To couple a cart, a tugger AGV raises this part through its deck into the cart's catch plate. The plate is 10 mm thick, its underside 25 mm above the deck, and its hole is made for a 1 inch (25.4 mm) pin. The stroke is 45 mm, from flush with the deck. A plain bearing for 1 inch shafting guides it from 11 to 120 mm below the deck, under a rubber wiper. At its foot sits a lifting block 22 mm thick with a 20 mm bore, its top face 128 mm below the deck when raised. The cart pulls sideways with up to 373 N. Grit from the floor gets at the exposed end, and 200 are made a year.

Hole and bearing both ask for 25.4 mm, so I cut the pin from hardened, chromed shafting and turn only its ends. The running surface comes finished, and it stands up to grit and the wiper.

Strength is no issue: 373 N acting 41 mm above the bearing gives 15 N m, or under 10 MPa. The top tapers by 2.5 mm all round over 3 mm of height, which helps it into the hole.

The foot is a 20 mm spigot that leaves a shoulder on top of the block. It ends 0.5 mm short of the block's lower face, so a washer and an M8 screw in the pin's end clamp the block against the shoulder and not against the spigot. The pin is 194.5 mm long.

The part in FreeCAD (millimetres):

```python
"""Tow pin, top up. z = 0 is the lifting block's lower face, 150 below the deck when the pin is raised."""

import FreeCAD as App
import Part
from FreeCAD import Vector

PITCH = {3: 0.5, 4: 0.7, 5: 0.8, 6: 1, 8: 1.25, 10: 1.5, 12: 1.75}
SHAFT_PLAY = 0.04  # of the turned spigot in the block's bore, on diameter
PIN_D = 25.4
PIN_L = 195
SLIDE_T = 22
SPIGOT_D = 20
PIN_TAP = 20
PIN_OUT = [(SPIGOT_D - 2, 0.5), (SPIGOT_D - SHAFT_PLAY, 1.5), (SPIGOT_D - SHAFT_PLAY, SLIDE_T), (PIN_D - 1, SLIDE_T), (PIN_D, SLIDE_T + 0.5), (PIN_D, PIN_L - 3), (PIN_D - 5, PIN_L)]
Z = Vector(0, 0, 1)


def drill(shape, start, way, d, depth):
    return shape.cut(Part.makeCylinder(d / 2, depth, start, way))


def tap(shape, start, way, d, depth):
    """Blind threads, drilled three pitches deeper."""
    shape = drill(shape, start, way, d, depth)
    return drill(shape, start, way, round(d - PITCH[d], 1), depth + 3 * PITCH[d])


def half_section(profile):
    """(diameter, z) corners, ready to revolve about Z."""
    points = [Vector(d / 2, 0, z) for d, z in profile]
    return Part.Face(Part.makePolygon(points + points[:1]))


def solid_section(profile):
    return half_section([(0, profile[0][1]), *profile, (0, profile[-1][1])])


part = solid_section(PIN_OUT).revolve(Vector(0, 0, 0), Z, 360)
part = tap(part, Vector(0, 0, PIN_OUT[0][1]), Z, 8, PIN_TAP)

result = part
Part.show(result)
```
